Before a gripper lifts the top ply, something has to land on the cloth stack and hold it down. That is this part, on the front end of a sliding steel rail.

- Rail: 9 mm wide and 6.5 mm high. An M4 thread in its top is 5 mm from the end.
- The part's front face lands square on the cloth, with up to 30 N, and must not snag or mark it.
- The landing point is 3 mm ahead of the rail's end.
- When the rail is fully back, a ball carriage stands 11.5 mm behind the rail's end, a fixed deck lies 10 mm below the rail's top, and a cylinder hangs 13 mm above the top.
- The fastening must stay tight through one landing every 6 s.
- 20 a year.

Cloth needs a smooth, light block with soft edges, and 20 a year don't pay for a mould, so the foot is sintered in PA12.

It is a cap over the rail's end, 16 × 16 mm and 13 mm long. A pocket with 0.3 mm of play takes the rail, and 3 mm of plastic covers its end. The landing force therefore goes straight into the rail: 30 N on 58 mm² is 0.5 MPa, and the screw carries none of it. The front edges have 2 mm chamfers, which leave a flat of about 12 × 12 mm, so the cloth sees 0.2 MPa.

The foot reaches 10 mm back along the rail, 1.5 mm short of the carriage, and its underside clears the deck by 1 mm.

One M4 screw holds it. A screw clamped on nylon would work loose as the plastic creeps, so the hole is 6.2 mm, for a steel sleeve 4 mm long that takes the screw's load. The head sits in a counterbore.

The model, in build123d:

```python
"""Foot. Holds the stack down. The rail's end is at y = -246 and its top at z = 17; the cloth lies toward -Y."""

from build123d import *

SLEEVE = (4.3, 6)  # steel sleeves carry the M4 screws' load past the plastic
SHEET = 2
BED_T = 5
DECK = BED_T + SHEET
RAIL_Y, RAIL, RAIL_PITCH, RAIL_END, GUIDE_H = -246, (9, 170, 6.5), 20, 5, 10
RAIL_TOP = DECK + GUIDE_H
RAIL_HOLES = [RAIL_Y + RAIL_END + k * RAIL_PITCH for k in range(9)]
FOOT_Y, FOOT, FOOT_Z, FOOT_SEAT = -236, (16, 13, 16), 16, 4

width, length, height = FOOT
with BuildPart() as foot:
    with BuildSketch(Plane.XZ.offset(-FOOT_Y)):
        with Locations((0, FOOT_Z)):
            RectangleRounded(width, height, 3)
    extrude(amount=length)
    chamfer(foot.edges().group_by(Axis.Y)[0], 2)
    with Locations((0, RAIL_Y, RAIL_TOP)):
        Box(RAIL[0] + 0.3, length, RAIL[2] + 0.3, align=(Align.CENTER, Align.MIN, Align.MAX), mode=Mode.SUBTRACT)
    with Locations((0, RAIL_HOLES[0], FOOT_Z + height / 2)):
        CounterBoreHole(SLEEVE[1] / 2 + 0.1, 4, FOOT_Z + height / 2 - RAIL_TOP - FOOT_SEAT, height / 2)

result = foot.part
```
